- Carries one end third of a 5,040 mm profile rail, size 45, on top of a gantry's welded beam.
- Datum: the rail's centreline, at the middle of this third.
- The beam's tube below is 100 mm wide, from 80 mm outside the datum to 20 mm inside. Welding leaves it a few millimetres out of straight.
- The rail is 45 wide. Its M12 screws are 105 mm apart and reach 19 mm below it. Its underside must lie 24.5 mm above the tube, level with the other rail.
- The other rail is the guide; this one is set parallel to it by gauge.
- A sheet cover hangs on the outer side by M6 screws at 0, ±407.5 and ±815 mm, 12.25 mm above the tube.
- Four blocks within 710 mm lift the rail with 25 kN.
- 40 a year.

The seat has to end up straight on a tube that isn't. I saw it from 30 mm flat bar in S235, weld it on, and mill 5.5 mm off after stress relief. That removes the bow and leaves 24.5 mm. As the rail is aligned by gauge, the top is plain, with no shoulder.

It is 1,680 mm long, sixteen screw pitches, so the pitch runs on across the joint to the next length. It is 110 mm wide: flush with the tube outside, where the cover lies, and 30 mm past the centreline inside, because the rail's edge overhangs the tube by 2.5 mm.

About six screws share the lift, some 4 kN each, and the M12 threads go right through the bar. The five M6 cover threads are blind, 12 mm deep from the outer side, and stop well short of the rail's screws.

CAD program (build123d, mm):

```python
"""Rear seat."""

from collections import namedtuple
from build123d import *

X, Y, Z = Vector(1, 0, 0), Vector(0, 1, 0), Vector(0, 0, 1)
BOTH = (-1, 1)


def on(origin, x=X, z=Z):
    """A place whose own x and z point the given ways."""
    return Location(Plane(origin=tuple(origin), x_dir=x, z_dir=z))


def row(count, pitch):
    return [(k - (count - 1) / 2) * pitch for k in range(count)]


def spots(place, points, z=0):
    return [place * Pos(u, v, z) for u, v in points]


def grid(us, vs):
    return [(u, v) for u in us for v in vs]


PITCH = {6: 1, 8: 1.25, 10: 1.5, 12: 1.75, 16: 2, 18: 1, 20: 2.5, 22: 1.5, 25: 1.5, 32: 1.5, 36: 1.5}  # M18, and M22 and up, are fine
RAIL_SHOULDER = 5.5
Guide = namedtuple("Guide", "width high waist pitch screw head sink total gap flange_w body_w flange_t length steel holes thread")
GUIDE_45 = Guide(45, 38, 33, 105, 12, 20, 17, 60, 9.5, 120, 86, 22, 139.4, 97, (80, 100), 12)  # profile rail 45, flanged block
BEAM_L, BEAM_W, BEAM_Z = 5120, 920, 2900
BEAM_TUBE = (100, 200, 10, 15)  # width, height, wall, corner radius
END_T = 15
END_H = 370
COVER_T = 2
COVER_H = 175
COVER_SCREW_COUNT = 7
REAR_SEAT_W = 110
X_SEAT_T = 30 - RAIL_SHOULDER
X_RAIL_Y, X_RAIL_L = 380, 5040
X_SEAT_L = X_RAIL_L / 3
BEAM_TOP = BEAM_Z + BEAM_TUBE[1]
TUBE_L = BEAM_L - 2 * END_T
COVER_PITCH = X_SEAT_L - TUBE_L / 4


def rail_holes(guide, length):
    return grid(row(int((length - 30) // guide.pitch) + 1, guide.pitch), (0,))


ABOUT = Rot(0, 0, 180)
FRONT_SEATS, REAR_SEATS = ([turn * Pos(x, -X_RAIL_Y, BEAM_TOP) for x in row(3, X_SEAT_L)] for turn in (Location(), ABOUT))
COVERS = [Rot(0, 0, turn) * Pos(side * TUBE_L / 4, -BEAM_W / 2 - COVER_T, BEAM_Z + END_H - COVER_H) for turn in (0, 180) for side in BOTH]
COVER_HOLES = [on((u, 0, BEAM_TOP + X_SEAT_T / 2 - BEAM_Z - END_H + COVER_H), X, -Y) for u in row(COVER_SCREW_COUNT, COVER_PITCH)]
COVER_SCREWS = [cover * hole for cover in COVERS for hole in COVER_HOLES]
HERE = Location()


def holes(piece_at, places, d, reach=None):
    """Holes on the axes of those places, in the piece that stands at piece_at; right through, or reach each way."""
    with Locations(*(piece_at.inverse() * place for place in places)):
        Hole(d / 2, reach)


def holes_at(points, d):
    holes(HERE, spots(HERE, points), d)


def blind_threads(piece_at, places, size, screw_length):
    holes(piece_at, places, size, screw_length + 2 * PITCH[size])
    holes(piece_at, places, round(size - PITCH[size] - 0.01, 1), screw_length + 5 * PITCH[size])


def plate(width, length, thickness, corner=0, centre=(0, 0)):
    with BuildPart() as part:
        with BuildSketch() as sketch:
            with Locations(centre):
                Rectangle(width, length)
            if corner:
                chamfer(sketch.vertices(), corner)
        extrude(amount=thickness)
    return part.part


def seat(length, sides, edge, thickness, shoulder):
    """A bar that is milled down to its thickness from its first side to the edge; beyond the edge the shoulder stands."""
    (near, far), top = sides, thickness + shoulder
    with BuildPart() as part:
        with BuildSketch(Plane.YZ):
            Polygon((near, 0), (far, 0), (far, top), (edge, top), (edge, thickness), (near, thickness), align=None)
        extrude(amount=length / 2, both=True)
    return part.part


width = REAR_SEAT_W
place = FRONT_SEATS[0]
shoulder = False

outside, middle = X_RAIL_Y - BEAM_W / 2, place.position
with BuildPart() as part:
    if shoulder:
        add(seat(X_SEAT_L, (outside, outside + width), GUIDE_45.width / 2, X_SEAT_T, RAIL_SHOULDER))
    else:
        add(plate(X_SEAT_L, width, X_SEAT_T, centre=(0, outside + width / 2)))
    holes_at(rail_holes(GUIDE_45, X_SEAT_L), GUIDE_45.screw)
    blind_threads(place, [screw for screw in COVER_SCREWS if screw.position.Y < 0 and abs(screw.position.X - middle.X) < X_SEAT_L / 2], 6, 12)

result = part.part
```
